We need the wall that closes the rear of a towing robot's chassis, 200 a year. Measure x from the middle and z from the floor. It is welded between two side plates 388 apart, under a deck at z = 163, and must not hang below z = 44.

Behind it are welded two scanner brackets and the tow shelf, whose two gussets, at x = ±64, press forward with 650 N each at z = 80. Two swing buffers on welded, tapped M8 seats push at (±165, 146), up to 670 N, one at a time. A belly pan is held by M5 screws at (±115, 68). Sensor leads of up to 5 mm pass at (0, 116) and (±160, 70), and need edge guards.

Two brake handles, 8 mm rods splayed 20 degrees sideways, pass through at (±102, 100) and swing 18 mm up and down. Hands reach the outside. Indoor use.

This is a flat wall with many holes and no bends, so it is laser-cut from 6 mm S235, which welds readily to its neighbours. It fills the space given, 388 x 119.

The handles need the largest openings. A rod swings 18 mm and is 4 mm in radius, so an upright slot 52 long leaves about 4 at each end. At 20 degrees the rod takes up 8 / cos 20° + 6 x tan 20° = 10.7 of width, and the slot has 14.

Those slots are also the weakest sections. If only the side plates held the wall, the bending there would be 650 N x 92 mm = 60 N m. On 67 x 6 mm of remaining steel that is about 150 MPa, against a yield of 235.

Behind the buffers' seats there are 9 mm holes, which an M8 stud can enter. The pan's screws get 5.5, and the leads 10 mm holes that take rubber guards. Edges within reach of a hand are broken 0.3 after cutting; the program draws them square.

The part in CadQuery (millimetres):

```python
"""Rear plate, drawn lying flat: y is the height from the floor, and z = 0 is the rear face."""

import math
import cadquery as cq

SIDES = (1, -1)  # left, right
CLEAR = {3: 3.4, 4: 4.5, 5: 5.5, 6: 6.6, 8: 9, 10: 11}  # clearance holes


def tan(a):
    return math.tan(math.radians(a))


WALL = 3  # formed covers
BASE_Z = 172
SCANNER_LEAD = 18
PLATE, BELLY_Z = 6, 44
DECK_Z = BASE_Z - WALL  # top of the chassis
SIDE_X = 200
REAR_Y = 273
AXLE_Y = 188
WHEEL_D = 200
GEARBOX_L = 55
STAGES = ((6.25, 45), (6, 30))  # pitch radii: output stage, motor stage
LAY_OFF = sum(STAGES[0])
MOTOR_OFF = LAY_OFF + sum(STAGES[1])
MOTOR_L = 66
RELEASE_D = 88
RELEASE_AT = 17
HANDLE_SPLAY = 20
HANDLE_SLOT = (52, 14)
BUFFER_X = 165
BUFFER_Z = 146
REAR_SCANNER_X = 160
REAR_SCANNER_Z = 52
REAR_LEADS, REAR_LEAD_D = [(0, 116), *[(s * REAR_SCANNER_X, REAR_SCANNER_Z + SCANNER_LEAD) for s in SIDES]], 10  # through the rear plate: the angle sensor's, the rear scanners'
PAN_TAIL_SCREWS = [(s * 115, 68) for s in SIDES]
UNDER_DECK = DECK_Z - PLATE
INNER_X = SIDE_X - PLATE

handle_x = INNER_X - GEARBOX_L - MOTOR_L - RELEASE_AT + (REAR_Y - PLATE / 2 - AXLE_Y + MOTOR_OFF - RELEASE_D / 2) * tan(HANDLE_SPLAY)
plate = (
    cq.Workplane("XY")
    .moveTo(0, (BELLY_Z + UNDER_DECK) / 2)
    .rect(2 * INNER_X, UNDER_DECK - BELLY_Z)
    .extrude(PLATE)
    .pushPoints([(s * BUFFER_X, BUFFER_Z) for s in SIDES])
    .circle(CLEAR[8] / 2)
    .extrude(PLATE, combine="cut")
    .pushPoints(PAN_TAIL_SCREWS)
    .circle(CLEAR[5] / 2)
    .extrude(PLATE, combine="cut")
    .pushPoints(REAR_LEADS)
    .circle(REAR_LEAD_D / 2)
    .extrude(PLATE, combine="cut")
    .pushPoints([(s * handle_x, WHEEL_D / 2) for s in SIDES])
    .slot2D(*HANDLE_SLOT, angle=90)
    .extrude(PLATE, combine="cut")
)

result = plate
```
